A 3D camera looks down past the edge of a robot's gripper. This part carries it out from the gripper's body. Zero is the tool's axis on the body's top face; x points away from the camera, and z up.

- Body: aluminium plate that ends at x = −120, with M6 threads 9 mm deep at (−56, −20) and (−96, 20).
- Tool neck: 60 mm across, on the axis.
- Camera plate: upright, with its back at x = −152. Two M8 screws come through it at y = ±20, z = 20 and reach 17 mm in.
- A stay for that plate bolts on top with M6 screws at y = ±20. Fitters want to slide it up to the plate before they tighten it.

The camera weighs 2.7 kg, and its middle is 34 mm beyond the plate's back. Allow 3 g for a hard stop. Sixty a year.

The stay has to slide before it is tightened, which asks for T-slots, and a slotted 6063 profile brings them ready made. A 40 × 80 mm section has slots at y = ±20 and solid cores behind them, right where the M8 screws arrive. At sixty a year, sawing and drilling stock beats milling slots.

The piece is 112 mm long, from x = −152 to −40, so it ends 10 mm from the tool's neck.

Two M6 screws go down into the body. Their heads sit 12 mm deep in the 40 mm height, so a 35 mm screw grips 28 mm and enters 7 of the 9 mm of thread. In a hard stop the camera pulls with 2.7 × 3 × 9.81 = 80 N. It tips about the body's edge with 80 × 66 = 5,300 N mm, which loads the farther screw with about 75 N. A stop on the way up is worse: the piece then tips about its inner end, at x = −40, with 80 × 146 = 11,700 N mm, and the screw at x = −96 takes about 190 N. That is still little for an M6.

The end is tapped M8, 20 mm deep, and the piece is tumbled to clear the saw's burr.

The part in CadQuery (millimetres):

```python
"""Camera rail. x and y count from the tool's axis; z = 0 is the middle of the rail's height, 20 above the body's top face."""

import math
import cadquery as cq

CLEAR = {3: 3.4, 4: 4.5, 5: 5.5, 6: 6.6, 8: 9, 10: 11, 12: 13.5, 16: 17.5}  # ISO 273 medium
SPOT = {3: 6.5, 4: 8, 5: 10, 6: 11, 8: 16, 10: 18, 12: 25}  # counterbores and spot faces
RAIL_X, RAIL_L, RAIL_W, RAIL_H, RAIL_BOLTS = -40, 112, 80, 40, [(-56, -20), (-96, 20)]


def rail_section():
    """A 40 x 80 slotted profile: its outline and its two cores, as (y, z) about the middle."""
    def slot(turn, at, reach):
        c, s = round(math.cos(math.radians(turn))), round(math.sin(math.radians(turn)))
        return [(c * (reach - deep) - s * (at + side), s * (reach - deep) + c * (at + side)) for side, deep in ((-4, 0), (-4, 4), (-9, 4), (-9, 7), (-5, 12), (5, 12), (9, 7), (9, 4), (4, 4), (4, 0))]
    w, h = RAIL_W / 2, RAIL_H / 2
    return [(w, -h), *slot(0, 0, w), (w, h), *slot(90, -h, h), *slot(90, h, h), (-w, h), *slot(180, 0, w), (-w, -h), *slot(270, -h, h), *slot(270, h, h)], [(-h, 0), (h, 0)]


MOUNT_X = RAIL_X - RAIL_L
RAIL_SINK = 12
RAIL_THREAD = 20

section, cores = rail_section()
rail = (
    cq.Workplane("YZ", origin=(MOUNT_X, 0, 0))
    .polyline(section).close().extrude(RAIL_L)
    .pushPoints(cores).circle(8 / 2).cutBlind(RAIL_THREAD)
    .copyWorkplane(cq.Workplane("XY", origin=(0, 0, RAIL_H / 2)))
    .pushPoints(RAIL_BOLTS).cboreHole(CLEAR[6], SPOT[6], RAIL_SINK)
)

result = rail
```
